Upward blows of 10 kN on a plastic granulator's front fixed knife end in this part, which also closes the chamber's front between walls 270 mm apart, in plastic dust (300 a year). In mm ahead of and above the axis of the 200 mm cutting circle, the 44 x 14 knife has its lower rear edge at (100.2, 0), slopes down 12° toward the front, and takes four M10 screws from below at a pitch of 68 and two M8 adjusters from the front, 156 apart, while the hopper's flange rests 153 up, its opening starting 82 ahead. A plane that leans back 24° from (160, 0) carries a lock block on M8 screws 34 and 96 up the slope and two interlock switches on M4 screws 26 and 112 up, and the shut screen cradle bears square to that plane, 24 down it.

Since the knife is struck upward, its seat is on the block's underside: each blow presses the knife into the iron, and the screws mostly clamp. Their tapped holes are 28 mm deep, nearly three diameters.

The shape is thick and curved, so it is sand cast in iron, then milled where something bears. The inner face is an arc of 106.8 mm radius. It lies 6.8 mm outside the cutting circle and can stay as cast. The seat stops 3 mm short of the knife's edge, so the edge stands clear of the block.

A lip hangs down in front of the knife, with 2 mm between them. It holds the two adjusters, and its foot, cut square to the leaning face, is the cradle's stop.

The throat and the leaning face leave a top only 10 mm wide, which is milled for the hopper to lie on. Each end has two M10 threads and two holes for 8 mm dowels, which place the knife's seat against the rotor.

CAD program (CadQuery, mm):

```python
"""Front block. Its inner face follows the knives; the front fixed knife is screwed up against it.

Places are worked out with x along the rotor from the chamber's middle, y back from the chamber's front and z up from the floor; the rotor's axis is at y 160, z 557.
The finished block has its origin on the leaning plane, 160 ahead of the axis and level with it, with y up the slope and z out of it.
"""

import math
import cadquery as cq

SIDES = (-1, 1)
RIGHT = (1, 0, 0)
REAR = (0, 1, 0)
FORE = (0, -1, 0)
OVER = cq.Location((0, 0, 0), (180, 0, 0))


def sin(angle):
    return math.sin(math.radians(angle))


def cos(angle):
    return math.cos(math.radians(angle))


def tan(angle):
    return math.tan(math.radians(angle))


def facing(point, way):
    """A place whose z points the given way."""
    return cq.Location(cq.Plane(origin=point, xDir=REAR if way[0] else RIGHT, normal=way))


def seen(place, along, out):
    """Where a point of a slanted face lies in the side view."""
    return tuple((place * cq.Location((0, along, out))).toTuple()[0])[1:]


def spaced(pitch, count):
    """A row about its middle."""
    return [(k - (count - 1) / 2) * pitch for k in range(count)]


def drill(body, places, d, depth, start=0):
    """Holes in the body, from start to depth below each place."""
    for place in places:
        body = body.cut(cq.Workplane(cq.Plane(place)).workplane(offset=-depth).circle(d / 2).extrude(depth - start))
    return body


CHAMBER_W = 270
CUTTING_D = 200
AXIS_Y, AXIS_Z = AXIS = (160, 557)
INNER_X = CHAMBER_W / 2
SEAT_R = 1
CHAMBER_TOP = 710
LEAN = 24  # of the front, above the axis
KNIFE_GAP = 0.2
BED_W = 44
BED_T = 14
BED_WEDGE = 76
BED_BEVEL = 3
BED_HOLLOW = BED_BEVEL / tan(BED_WEDGE)
BED_OVERHANG, BED_BACK = 3, 2  # of the front seat, and the room behind that knife
BED_TILT = 12  # of the front fixed knife
BED_SCREWS_X, ADJUSTER_X = spaced(68, 4), 78
BAND_Y, BAND_FOOT = 2, -24  # the front block's upright band, and its foot along the leaning face
THROAT_Y = 78
WALL_SCREW_X, DOWEL_D, DOWEL_L = 151, 8, 24
DOWEL_FIT = DOWEL_D - 0.02
DOWEL_IN = DOWEL_L / 2 + 2
TAPPED = {4: 11, 6: 14, 8: 18, 10: 24, 16: 38}  # depths of blind holes in iron
BED_TAP = 28
FRONT = cq.Location((0, 0, AXIS_Z), (90 - LEAN, 0, 0))  # the leaning face: y up along it, z out of it
FRONT_TOP = ((CHAMBER_TOP - AXIS_Z) * tan(LEAN), CHAMBER_TOP)
FRONT_KNIFE_AT = cq.Location((0, AXIS_Y - CUTTING_D / 2 - KNIFE_GAP, AXIS_Z), (BED_TILT, 0, 0)) * cq.Location((0, -BED_W / 2, BED_T / 2))
WALL_SCREWS = [facing((s * WALL_SCREW_X, *p), (s, 0, 0)) for s in SIDES for p in (seen(FRONT, 60, -20), seen(FRONT, 108, -16), (300, 525), (314, 600), (314, 672))]
DOWELS = [facing((s * INNER_X, *p), (s, 0, 0)) for s in SIDES for p in (seen(FRONT, 36, -20), seen(FRONT, 132, -13), (278, 525), (314, 636))]
FRONT_KNIFE_SCREWS = [FRONT_KNIFE_AT * cq.Location((x, 0, -BED_T / 2)) * OVER for x in BED_SCREWS_X]  # under their washers
FRONT_ADJUSTERS = [FRONT_KNIFE_AT * facing((s * ADJUSTER_X, BED_HOLLOW - BED_W / 2, 0), FORE) for s in SIDES]  # at their tips


def front_corners():
    """Of the front block in the side view: from the throat over the top, down the front, and up under the knife's seat."""
    seat_in, seat_out = [seen(FRONT_KNIFE_AT, along, BED_T / 2) for along in (BED_W / 2 - BED_OVERHANG, -BED_W / 2 - BED_BACK)]
    band_z = AXIS_Z + BAND_FOOT / cos(LEAN) - BAND_Y * tan(LEAN)
    drop = ((seat_out[1] - band_z) * cos(LEAN) + (seat_out[0] - BAND_Y) * sin(LEAN)) / cos(LEAN + BED_TILT)
    heel = seen(FRONT_KNIFE_AT, -BED_W / 2 - BED_BACK, BED_T / 2 - drop)
    throat = (THROAT_Y, AXIS_Z + math.sqrt(math.dist(seat_in, AXIS) ** 2 - (THROAT_Y - AXIS_Y) ** 2))
    return [throat, (THROAT_Y, CHAMBER_TOP), FRONT_TOP, (BAND_Y, AXIS_Z + BAND_Y / tan(LEAN)), (BAND_Y, band_z), heel, seat_out, seat_in]


def arc_middle(start, end, centre):
    """Halfway along the short arc about the centre."""
    u, v = [(a + b) / 2 - c for a, b, c in zip(start, end, centre)]
    stretch = math.dist(start, centre) / math.hypot(u, v)
    return (centre[0] + u * stretch, centre[1] + v * stretch)


def drill_block_ends(body):
    body = drill(body, WALL_SCREWS, 10, WALL_SCREW_X - INNER_X + TAPPED[10])
    return drill(body, DOWELS, DOWEL_FIT, DOWEL_IN)


LOCK_BLOCK = 40
LOCK_BLOCK_X = -8
LOCK_BLOCK_SINK = 9
LOCK_BLOCK_SCREWS = [FRONT * cq.Location((2 * LOCK_BLOCK_X, along, LOCK_BLOCK - LOCK_BLOCK_SINK)) for along in (34, 96)]
SWITCH_H = 30
SWITCH_T = 22
SWITCH_X = 59
PLUNGER_D = 7
PLUNGER_OUT = 27
SWITCH_HOLES = [(s * 12.7, 7 - SWITCH_H) for s in SIDES]
UPPER_SWITCH_Y = (CHAMBER_TOP - PLUNGER_D / 2 - AXIS_Z - SWITCH_T / 2 * sin(LEAN)) / cos(LEAN) + PLUNGER_D / 2 - PLUNGER_OUT
LOWER_SWITCH_Y = BAND_FOOT + PLUNGER_OUT
SWITCH_SCREWS = [FRONT * cq.Location((SWITCH_X + u, y + way * v, SWITCH_T)) for y, way in ((UPPER_SWITCH_Y, 1), (LOWER_SWITCH_Y, -1)) for u, v in SWITCH_HOLES]

corners = front_corners()
block = (
    cq.Workplane("YZ")
    .polyline(corners)
    .threePointArc(arc_middle(corners[-1], corners[0], AXIS), corners[0])
    .close()
    .extrude(INNER_X, both=True)
    .edges(cq.selectors.NearestToPointSelector((0, *corners[-2])))
    .fillet(SEAT_R)
)
block = drill_block_ends(block)
block = drill(block, FRONT_KNIFE_SCREWS, 10, BED_T + BED_TAP)
block = drill(block, FRONT_ADJUSTERS, 8, 0, -BED_W)
block = drill(block, LOCK_BLOCK_SCREWS, 8, LOCK_BLOCK - LOCK_BLOCK_SINK + TAPPED[8])
block = drill(block, SWITCH_SCREWS, 4, SWITCH_T + TAPPED[4])

# The block lies in the frame of its leaning face
result = cq.Workplane(obj=block.val().moved(FRONT.inverse))
```
